We need the long arm that reaches over a 5 inch photomask and holds the tip at its far edge. All positions are from the lever's pivot, x towards the user's end, z up.

At the handle it lies in a slot 5.05 wide and 5.5 deep, open at the front (x = -11.5) and taking a square end up to x = 17.5. The arm's centreline there is z = 28, with 2.5 mm dowel pins across it at x = -3.5 and 11. At the far end the tip's slot, also 5.05 wide, takes it upright on x = -151.1, down to z = -74, with pins at z = -66 and -71.5. All pins enter from the same side.

The mask pushes the tip outward with 15 N at z = -84.8, and the arm may give 4 mm there. Keep 80 mm free over the middle of the mask, whose top is at z = -83.6. It is dipped in isopropanol and deionised water, and has to conduct static. Quantity: 200 a year.

The slots call for 5 mm square bar, and the 4 mm limit chooses the metal. In steel, 113 mm of drop and about 148 mm of bridge from the first pin give 0.23 mm per newton, or 3.5 mm at 15 N. Aluminium would give well over twice that. Stainless 316 also bears the dips and conducts.

The arm is one sawn length with one 90 degree bend. The centreline radius is 30 mm, six times the bar, which makes it an easy cold bend. The slots take only the straight ends, over 60 mm from the bend, so any distortion there doesn't reach them. The bridge runs straight at z = 28, so over 100 mm stays free above the mask.

The worst section is at the first pin hole: 15 × 113 = 1,700 N·mm over 18 mm³ is about 93 MPa, well within the bar's strength. The holes lie on the bar's middle, where bending stress is lowest. Each has a 3 mm countersunk mouth on the side where the pins enter, to lead them in.

The model, in FreeCAD:

```python
"""Fixed arm."""

import math

import FreeCAD as App
import Part
from FreeCAD import Vector

PIVOT_HEIGHT = 89
BAR = 5
BEND_R = 30  # at the centre line
MOVING_X = -17.5
BRIDGE_END = 17.5
BRIDGE_PINS = (-3.5, 11)  # x
PIN_D = 2.5
PIN_MOUTH = 3  # leads the pin into the arm
TOP = 30.5
MASK = 126.6
EMPTY_GAP = MASK - 5  # the arms give 4 mm at the rated grip, so the mask keeps the lever off its stop
TIP_PINS = (17.5, 23)  # z
ARM_END = 15
PAD_FACE = 8.5
NEAR_BACK = MOVING_X + BAR / 2
FAR_BACK = NEAR_BACK - 2 * PAD_FACE - EMPTY_GAP
FIXED_X = FAR_BACK + BAR / 2
BRIDGE_Z = TOP - BAR / 2
FAR_FOOT = ARM_END - PIVOT_HEIGHT
FAR_PINS = [z - PIVOT_HEIGHT for z in TIP_PINS]

FRONT = -BAR / 2  # y
Y = Vector(0, 1, 0)

bend = Vector(FIXED_X + BEND_R, FRONT, BRIDGE_Z - BEND_R)
diagonal = Vector(-math.sqrt(0.5), 0, math.sqrt(0.5))
outer_r = BEND_R + BAR / 2
inner_r = BEND_R - BAR / 2

outer_end = Vector(BRIDGE_END, FRONT, TOP)
outer_top = bend + Vector(0, 0, outer_r)
outer_side = bend + Vector(-outer_r, 0, 0)
outer_foot = Vector(FAR_BACK, FRONT, FAR_FOOT)
inner_foot = Vector(FAR_BACK + BAR, FRONT, FAR_FOOT)
inner_side = bend + Vector(-inner_r, 0, 0)
inner_top = bend + Vector(0, 0, inner_r)
inner_end = Vector(BRIDGE_END, FRONT, TOP - BAR)

profile = Part.Wire([
    Part.LineSegment(outer_end, outer_top).toShape(),
    Part.Arc(outer_top, bend + diagonal * outer_r, outer_side).toShape(),
    Part.LineSegment(outer_side, outer_foot).toShape(),
    Part.LineSegment(outer_foot, inner_foot).toShape(),
    Part.LineSegment(inner_foot, inner_side).toShape(),
    Part.Arc(inner_side, bend + diagonal * inner_r, inner_top).toShape(),
    Part.LineSegment(inner_top, inner_end).toShape(),
    Part.LineSegment(inner_end, outer_end).toShape(),
])
arm = Part.Face(profile).extrude(Y * BAR)

for x, z in [(x, BRIDGE_Z) for x in BRIDGE_PINS] + [(FIXED_X, z) for z in FAR_PINS]:
    mouth = Vector(x, FRONT, z)
    arm = arm.cut(Part.makeCylinder(PIN_D / 2, BAR, mouth, Y))
    arm = arm.cut(Part.makeCone(PIN_MOUTH / 2, 0, PIN_MOUTH / 2, mouth, Y))

result = arm
Part.show(result)
```
